Where the signal lead leaves a servo motor's cover, a small fitting must press a rubber grommet onto the metal and round the lead. The joint is to meet IP55, at up to 97 °C. Heights are from the cover's flat top, positions from the lead's centre.

- Lead: 5.5 mm, leaving straight up.
- Grommet: 9.6 mm across at its foot, 9.4 at a shoulder 6.8 high, then an 8 mm neck up to 7.5. It should be squeezed by 0.8 mm.
- Two M3 x 8 screws with captive washers, 6 mm across and 0.5 thick, go into holes about 3.7 mm deep, 9.5 mm to either side.
- Room on the cover: 14 mm along the motor, 30 mm across.
- A bead of sealant, about 2 mm high, is laid round the foot afterwards.
- 20,000 pieces a year.

I mould it in PBT-GF30, which stays stiff at 97 °C and so keeps the rubber squeezed. The outside, the seat, the holes and the screw recesses have draft, and the gate sits low on the side, where the sealant buries its stub.

The block is 12 x 26 mm and 7.5 high, with R2.5 corners. Its seat follows the grommet's taper but is only 6 mm high, so screwing it down squeezes the 6.8 mm shoulder by 0.8. Above that, an 8 mm opening lets lead and neck out.

The screw heads sit in recesses 6.4 mm wide, with their floor at 4.5 mm. From there the screws reach 3 mm into the cover and stop short of the holes' ends. The recesses are open at the top, so they need no slide. Their 3 mm high walls would drag in the mould if they stood square, so they have 1° of draft, widening upward from 6.4 mm at the floor to 6.5 mm at the top.

Four blind pockets, 2.4 mm across and 3.8 deep, thin out the solid plastic between seat and screw holes, which would otherwise sink as it cools.

The model, in CadQuery:

```python
"""Encoder outlet."""

import math
import cadquery as cq

CORE_DRAFT = 2
M3_CLEAR = 3.4
OUTLET_DRAFT = 1
SIGNAL_L = 12
SIGNAL_W = 26
SIGNAL_H = 7.5
SIGNAL_R = 2.5
SIGNAL_SCREW_X, SIGNAL_RECESS_D, SIGNAL_SEAT_H = 9.5, 6.4, 4.5
BUSH_D = 9.4
BUSH_NECK_D = 8
BUSH_H = 6
SIGNAL_CORE_D, SIGNAL_CORE_H, SIGNAL_CORE_PITCH = 2.4, 3.8, (7, 12.6)


def lean(height, draft=CORE_DRAFT):
    """What a diameter loses over a height."""
    return 2 * height * math.tan(math.radians(draft))


def section(profile):
    """Half a section through the axis, to be revolved."""
    return cq.Workplane("XZ").polyline([(d / 2, z) for d, z in profile]).close()


def encoder_outlet_bulk():
    outline = cq.Sketch().rect(SIGNAL_L, SIGNAL_W).vertices().fillet(SIGNAL_R).reset()
    return (
        cq.Workplane("XY")
        .placeSketch(outline)
        .extrude(SIGNAL_H, taper=OUTLET_DRAFT)
        .faces(">Z")
        .edges()
        .fillet(0.6)
    )


recesses = (
    cq.Workplane("XY")
    .workplane(offset=SIGNAL_SEAT_H)
    .rarray(1, 2 * SIGNAL_SCREW_X + SIGNAL_RECESS_D, 1, 2)
    .slot2D(2 * SIGNAL_RECESS_D, SIGNAL_RECESS_D, 90)
    .extrude(SIGNAL_H, taper=-OUTLET_DRAFT)
)
bush = section(
    [
        (0, 0),
        (BUSH_D + lean(BUSH_H, OUTLET_DRAFT), 0),
        (BUSH_D, BUSH_H),
        (BUSH_NECK_D + 0.1, BUSH_H),
        (BUSH_NECK_D, SIGNAL_H),
        (0, SIGNAL_H),
    ]
).revolve(360, (0, 0, 0), (0, 1, 0))
screws = (
    cq.Workplane("XY")
    .pushPoints([(0, SIGNAL_SCREW_X), (0, -SIGNAL_SCREW_X)])
    .circle((M3_CLEAR + lean(SIGNAL_SEAT_H, OUTLET_DRAFT)) / 2)
    .extrude(SIGNAL_SEAT_H, taper=OUTLET_DRAFT)
)
cores = (
    cq.Workplane("XY")
    .rarray(*SIGNAL_CORE_PITCH, 2, 2)
    .circle(SIGNAL_CORE_D / 2)
    .extrude(SIGNAL_CORE_H, taper=CORE_DRAFT)
)

result = encoder_outlet_bulk().cut(recesses).cut(bush).cut(screws).cut(cores)
```
